This part is the body of a small 12 V motor with two permanent magnets. It joins the two end caps and closes the magnetic circuit. Measure from its lead end and the shaft's axis, with X through the magnets' centres and Y square to it.

- The caps seat on its ends, 60 mm apart. They bear beside the flats, and stand at least 1.5 mm clear of the flats' edges. Their lips follow an outline of 17.85 mm radius with flats 14.85 mm from the axis.
- Two magnets are glued inside at 16.7 to 54.7 mm. Their backs have a radius of 17.95 mm behind 0.05 mm of glue; their tips reach Y = ±14.6 mm.
- Each side between the magnets returns 0.17 mWb.
- It passes 0.53 Nm from magnets to caps.
- A U-shaped spring of 1.4 mm wire lies on each inner flat, pushed in from the far end. Its bow, 6.75 mm in inside radius about a point at 51.5 mm, must stop there. A tongue on the far cap, its outer face 13.45 mm from the axis, reaches under the bow.
- Bolts of 3 mm pass outside at (17.5, 14.3) and (-17.5, -14.3).
- Dry cabin; 200,000 a year.

The flux sets the wall. With 2 mm of steel over 60 mm of length, each flat carries 0.17 mWb / 120 mm² = 1.42 T. A 1.5 mm wall would need 1.89 T, past the 1.7 T or so where mild steel saturates.

Inside, the radius is 18 mm and the flats stand 15 mm from the axis. That leaves the caps' lips 0.15 mm of play, and the out-of-round shape passes the torque on without pins. The bolts pass the curved walls with over 1 mm of room.

I stamp it from galvanised DX51D strip and roll it shut. A 3 mm hole and the dents are made while the sheet is flat. Two dovetails, 4 mm deep, lock the seam in the middle of one flat, so no weld burns the zinc. The seam lies across the flux, so its gap has to stay small; it is drawn at 0.04 mm.

One dent in each flat, 0.3 mm high and 55.2 mm from the lead end, stands inside the spring's bow and stops it. Round wire could ride up so low a dent, but the far cap's tongue lets it lift only 15 - 1.4 - 13.45 = 0.15 mm.

CAD program (FreeCAD, mm):

```python
"""Housing. Z = 0 is its lead end and it runs toward -Z, so the brief's distances from that end are negative here. The lower flat is at -Y."""

import math
import FreeCAD as App
import Part
from FreeCAD import Vector

LENGTH, RADIUS, FLAT, CORNER, SHEET = 60, 20, 17, 8, 2  # the sheet returns the magnets' flux
HOLE_D, HOLE_Z, LUG_W, LUG_L = 3, -4.5, 15, 0.4
DENT, DENT_X, DENT_Z, DENT_DEPTH = (2.8, 2.3), 3.3, -55.2, 0.3
SEAM_GAP, LOCK_Z, LOCK_NECK, LOCK_HEAD, LOCK_DEPTH = 0.04, (-15, -45), 6, 8.5, 4  # dovetailed seam in the lower flat


def arc(x, y, radius, start, end):
    """An arc about (x, y), counterclockwise between two angles in radians."""
    circle = Part.Circle(Vector(x, y, 0), Vector(0, 0, 1), radius)
    return Part.ArcOfCircle(circle, start, end).toShape()


def can_section(inset):
    """The housing's outline, a circle with two flats, so far in from its outside."""
    flat = FLAT - inset
    # the corner arcs' centres stay put whatever the inset
    cx, cy = math.sqrt((RADIUS - CORNER) ** 2 - (FLAT - CORNER) ** 2), FLAT - CORNER
    a = math.atan2(cy, cx)
    side, corner = RADIUS - inset, CORNER - inset
    return Part.Face(Part.Wire([
        arc(0, 0, side, -a, a),
        arc(cx, cy, corner, a, math.pi / 2),
        Part.LineSegment(Vector(cx, flat, 0), Vector(-cx, flat, 0)).toShape(),
        arc(-cx, cy, corner, math.pi / 2, math.pi - a),
        arc(0, 0, side, math.pi - a, math.pi + a),
        arc(-cx, -cy, corner, math.pi + a, 3 * math.pi / 2),
        Part.LineSegment(Vector(-cx, -flat, 0), Vector(cx, -flat, 0)).toShape(),
        arc(cx, -cy, corner, 3 * math.pi / 2, 2 * math.pi - a),
    ]))


def dent_outline(width, height, y):
    """A rectangle about the dent's middle, at the given Y."""
    x0, x1 = DENT_X - width / 2, DENT_X + width / 2
    z0, z1 = DENT_Z - height / 2, DENT_Z + height / 2
    corners = [(x0, z0), (x1, z0), (x1, z1), (x0, z1), (x0, z0)]
    return Part.makePolygon([Vector(x, y, z) for x, z in corners])


def seam_line(side):
    """(X, Z) along the seam, with its dovetails, so far to the side of its middle."""
    slope = (LOCK_HEAD - LOCK_NECK) / 2 / LOCK_DEPTH
    grow = side * (slope + math.hypot(1, slope))
    neck, head = LOCK_NECK / 2 + grow, LOCK_HEAD / 2 + grow
    root, tip = side, LOCK_DEPTH + side
    locks = [[(root, z + neck), (tip, z + head), (tip, z - head), (root, z - neck)] for z in LOCK_Z]
    return [(side, 1), *sum(locks, []), (side, -LENGTH - 1)]


along = Vector(0, 0, -LENGTH)
body = can_section(0).extrude(along).cut(can_section(SHEET).extrude(along))

lug = Part.makeBox(LUG_W, SHEET, LUG_L, Vector(-LUG_W / 2, FLAT - SHEET, 0))
hole = Part.makeCylinder(HOLE_D / 2, SHEET, Vector(0, FLAT, HOLE_Z), Vector(0, -1, 0))
body = body.fuse(lug).cut(hole)

# each dent is pressed in from outside and stands out inside
dent = Part.makeLoft(
    [
        dent_outline(DENT[0] + 2 * DENT_DEPTH, DENT[1] + 2 * DENT_DEPTH, FLAT),
        dent_outline(DENT[0], DENT[1], FLAT - DENT_DEPTH),
    ],
    True,  # solid
    True,  # ruled
)
for turn in (0, 180):
    bump = dent.translated(Vector(0, -SHEET, 0)).rotated(Vector(0, 0, 0), Vector(0, 0, 1), turn)
    body = body.fuse(bump).cut(dent.rotated(Vector(0, 0, 0), Vector(0, 0, 1), turn))

outline = seam_line(SEAM_GAP / 2) + seam_line(-SEAM_GAP / 2)[::-1]
seam_wire = Part.makePolygon([Vector(x, -FLAT, z) for x, z in outline + outline[:1]])
seam = Part.Face(seam_wire).extrude(Vector(0, SHEET, 0))

result = body.cut(seam).removeSplitter()
Part.show(result)
```
